Four sloping legs carry a pitch fork some 3 m above the hall floor. The fork must come off to be bored, so each leg needs a level top that it can be bolted to.

The leg is a 120 mm square tube with an 8 mm wall, cut level at its top. The front legs lean 47° from upright, which stretches the cut to 176 mm in the direction of lean; across it stays 120 mm. The rear legs lean 18.5°. Above sits a round steel pad on the fork, 250 mm across and 25 mm thick, which can be drilled and tapped to suit. Each leg pushes or pulls with up to 20 kN. The fork has to return to the same place each time, and screws can be reached only from below, beside the leg. Four are needed, one for each leg.

Room for a key places the screws. Under the leaning faces there is little, but the two flanks across the lean are upright. The four M16 screws therefore sit 88 mm either side of the leg's middle, 28 mm from its flanks, and 48 mm to the front and back. One pattern serves front and rear legs.

If the leg pulls with 20 kN, the two screws on one side hold 10 kN at 28 mm, which is 280 N m. Across the 219 mm wide, 25 mm thick plate that is 12 MPa. The thickness also keeps the face flat under welding.

A reamed 16 mm hole between two of the screws takes a dowel, so the fork returns to its place. The disc is 250 mm across, like the pad. It is flame cut from S355, drilled and reamed, then bolted to its pad while it is tacked to the leg, so that the four tops match the fork.

The part in CadQuery (millimetres):

```python
"""Leg flange. It is bolted and dowelled to its head pad while it is tacked to the leg."""

import cadquery as cq

SIDES = (1, -1)
CLEARANCE = {3: 3.4, 4: 4.5, 5: 5.5, 6: 6.6, 8: 9, 10: 11, 12: 13.5, 16: 17.5, 20: 22}
LEG_FLANGE_D, LEG_FLANGE_T, LEG_SCREWS, LEG_DOWEL = 250, 25, [(88 * a, 48 * b) for a in SIDES for b in SIDES], (88, 0)  # the head comes off to be bored

result = (
    cq.Workplane("XY")
    .circle(LEG_FLANGE_D / 2)
    .extrude(LEG_FLANGE_T)
    .faces(">Z")
    .workplane(origin=(0, 0, 0))
    .pushPoints(LEG_SCREWS)
    .hole(CLEARANCE[16])
    .faces(">Z")
    .workplane(origin=(0, 0, 0))
    .pushPoints([LEG_DOWEL])
    .hole(16)
)
```
